Two of these curved fingers, side by side, form one jaw of a log grapple. Positions are from the pivot's axis, x away from the grapple's middle and y up, with the jaw 2.5 degrees short of closed.

- Pivot pin: 30 mm. Its retaining flag is held by an M8 screw 42 mm from the axis, at 225 degrees.
- Cross tube: 51 mm spigot at (5, −74).
- Tip plate: 10 mm thick, its edge at (−528, −138), sloping back and down at 38 degrees.
- The log lies about 180 mm below the pivot at x = −237.5.
- A 25 mm link pin at (−59, −18) must pass through from the right-hand side when the grapple is built.
- Across the jaw there is 21 mm for the finger before the other jaw's.
- Load: 12 kN at the tip, shared by two fingers, when this jaw alone is caught at the cylinder's relief pressure. Bark and grit rub it all day.
- 600 a year.

Abrasion decides the material: 450 HB wear steel, laser cut from 10 mm plate. The pivot hole is reamed after welding. The plate leaves 11 mm beside the other jaw.

The outline is two chains of tangent arcs, with no corner short of the tip to start a crack. It is deep where the moment is large and slim where it must dig under logs. Depth is about 120 mm just past the tube, 68 mm halfway and 10 mm at the tip. Halfway out, half of 12 kN acts over 256 mm, which gives 200 MPa. One finger alone would see 400 MPa, still far below this steel's yield, so a log caught on one side is no danger there.

The inner edge curves in under the log and passes 181 mm below the pivot at the grapple's middle.

The 51.4 mm hole takes the tube's spigot with welding play. A 27 mm hole lets the link pin through. Only the right-hand finger needs it, but with it in both, one cut piece serves both sides. The flag's screw hole is shown at the thread's full 8 mm; it is drilled smaller and tapped M8.

The part in CadQuery (millimetres):

```python
"""Inner tine."""

import math
import cadquery as cq

M8_D = 8
WELD_PLAY = 0.4
LINK_AT = (-59, -18)
TUBE_AT = (5, -74)
MAIN_D = 30
ACCESS_D = 27
TINE_T = 10
TINE_CROWN = (-22, 70)
TINE_BACK = [(50, -53), (220, -31), (85, -51), (445, -33), (360, -60)]  # tangent arcs: radius, sweep
TINE_BELLY = [(80, 89), (27, 0), (120, -38), (220, -45), (375, -39)]
TUBE_SPIGOT = 51
FLAG_ARM = 42
MAIN_FLAG_TURN = 225


def radial(r, angle):
    return cq.Vector(r * math.cos(math.radians(angle)), r * math.sin(math.radians(angle)), 0)


def tangent_chain(at, heading, chain):
    """Start, middle and end of each piece of a chain; a sweep of 0 is a straight line."""
    at = cq.Vector(*at)
    pieces = []
    for size, sweep in chain:
        if sweep:
            side = math.copysign(90, sweep)
            centre = at + radial(size, heading + side)
            middle = centre + radial(size, heading - side + sweep / 2)
            end = centre + radial(size, heading - side + sweep)
        else:
            end = at + radial(size, heading)
            middle = (at + end) * 0.5
        pieces.append((at, middle, end, sweep != 0))
        at, heading = end, heading + sweep
    return pieces


def sickle(crown, back, belly):
    """Outline of two chains of tangent arcs that leave the crown in opposite ways and are joined at the tip."""
    back = tangent_chain(crown, 0, back)
    belly = tangent_chain(crown, 180, belly)
    tip = belly[-1][2]
    outline = cq.Workplane("XY").moveTo(*crown)
    for _, middle, end, curved in back:
        outline = outline.threePointArc(middle, end) if curved else outline.lineTo(end.x, end.y)
    outline = outline.lineTo(tip.x, tip.y)
    for start, middle, _, curved in reversed(belly):
        outline = outline.threePointArc(middle, start) if curved else outline.lineTo(start.x, start.y)
    return outline.close()


def plate(outline, thickness, holes=()):
    """Flat piece with round holes, each (centre, diameter)."""
    part = outline.extrude(thickness)
    for at, d in holes:
        part = part.cut(cq.Workplane("XY").pushPoints([at]).circle(d / 2).extrude(thickness))
    return part


SPIGOT_HOLE = (TUBE_AT, TUBE_SPIGOT + WELD_PLAY)
FLAG_SCREW_AT = radial(FLAG_ARM, MAIN_FLAG_TURN)


def tine(*more):
    return plate(sickle(TINE_CROWN, TINE_BACK, TINE_BELLY), TINE_T, [((0, 0), MAIN_D), SPIGOT_HOLE, (FLAG_SCREW_AT, M8_D), *more])


result = tine((LINK_AT, ACCESS_D))
```
